Two folding blades swing on bolts in a drone's propeller hub. This part holds the upper ends of those bolts, so that they aren't loaded on one side only.

- Blade bolts: M6, 41 mm each side of the rotor's axis. The spacing must stay true for balance.
- Each bolt clamps a 12 mm steel sleeve between hub and part, metal to metal.
- A friction washer, 24 mm across, bears on the underside round each sleeve.
- At the axis, the hub's pedestal stands level with the sleeves' tops and takes an M4 screw.
- At 4,300 rpm each blade pulls outward with 3.8 kN, half of it on this part.
- Exposed to spray mist and grit.
- Yearly need: 2,400.

Both blades pull the part apart along one line, so a flat strap is enough. I cut it from 3 mm 7075-T6 by laser.

Round ends of 24 mm back the friction washers fully. Between them the strap narrows to 13 mm, with 12 mm fillets. Two slots of 18 × 4 mm leave 27 mm², and the centre hole leaves 8.5 × 3 = 25.5 mm², the weakest section, where 1.9 kN gives 75 MPa. Bearing on the bolt is 1,900 / (6 × 3) = 106 MPa. The alloy takes both with a wide margin.

The blade holes are 6.1 mm, only 0.1 mm over the bolt, and are drilled in a jig after cutting. That keeps the 82 mm spacing true. The centre hole is a plain 4.5 mm clearance for the M4 screw. Tumbling takes off the edges before anodising.

The part in CadQuery (millimetres):

```python
"""Hub plate."""

import cadquery as cq

SIDES = (1, -1)
CLEAR = {3: 3.4, 4: 4.5, 5: 5.5, 6: 6.6}
DOWEL_PLAY = 0.05
HUB_WAIST = 13
HUB_EYE = 24
BLADE_PIVOT = 41
HUB_PLATE_T = 3
BLADE_BOLT = 6


def dog_bone(thickness):
    return (
        cq.Workplane("XY")
        .rect(2 * BLADE_PIVOT, HUB_WAIST)
        .extrude(thickness)
        .pushPoints([(s * BLADE_PIVOT, 0) for s in SIDES])
        .circle(HUB_EYE / 2)
        .extrude(thickness)
        .edges("|Z")
        .filter(lambda e: abs(e.Center().y) > 1)
        .fillet(12)
    )


plate = (
    dog_bone(HUB_PLATE_T)
    .faces(">Z")
    .workplane(origin=(0, 0, HUB_PLATE_T))
    .pushPoints([(s * BLADE_PIVOT, 0) for s in SIDES])
    .hole(BLADE_BOLT + 2 * DOWEL_PLAY)
    .pushPoints([(0, 0)])
    .hole(CLEAR[4])
    .rarray(38, 1, 2, 1)
    .slot2D(18, 4)
    .cutThruAll()
)

result = plate
```
